- Job: hold the thin side skirt of a heavy transfer cart square and stiff against knocks, from the main beam behind it.
- Heights are from the floor, distances from the cart's centre line.
- Main beam: outer face at 1,300, from 285 up to 485, with 20 mm corner radii.
- Skirt: inner face at 1,434, from 115 up to 485.
- Deck underside: 485.
- A contact strip is screwed to the skirt at height 137. Its screw heads and a cable run along the skirt's inside there, and must stay clear.
- 120 a year, painted with the frame.

The rib bridges a gap of 134 mm, and the skirt hangs 170 mm lower than the beam. A plain rectangle as deep as the beam would leave the skirt's lower half free to bend where it is most likely to be hit.

So the rib tapers. It is 200 deep at the beam and 315 at the skirt, ending at height 170. That leaves 33 mm above the line of the strip's screws and cable. A 20 mm flat at the toe avoids a sharp point that would burn away in welding.

I cut it by laser from 6 mm S235. The outline needs no bends, holes or machining, and the straight edges against beam and skirt are ready for fillet welds. The top edge meets the deck, which sets the rib's height when it is tacked in.

CAD program (CadQuery, mm):

```python
"""Skirt rib, drawn lying flat: x is the distance from the cart's centre line, y the height above the floor."""

import cadquery as cq

DECK_TOP = 495
PLATE_T = 10
UNDER = DECK_TOP - PLATE_T
SKIRT_X = 1440
SKIRT_T = 6
INNER_X = SKIRT_X - SKIRT_T
MAIN_BOX = (120, 200, 10, 20)
MAIN_OUT = 1300
BEAM_FOOT = UNDER - MAIN_BOX[1]
RIB_FOOT = 170
RIB_TOE = 20

rib = (
    cq.Workplane("XY")
    .polyline([
        (MAIN_OUT, UNDER),
        (MAIN_OUT, BEAM_FOOT),
        (INNER_X - RIB_TOE, RIB_FOOT),
        (INNER_X, RIB_FOOT),
        (INNER_X, UNDER),
    ])
    .close()
    .extrude(SKIRT_T)
)

result = rib
```
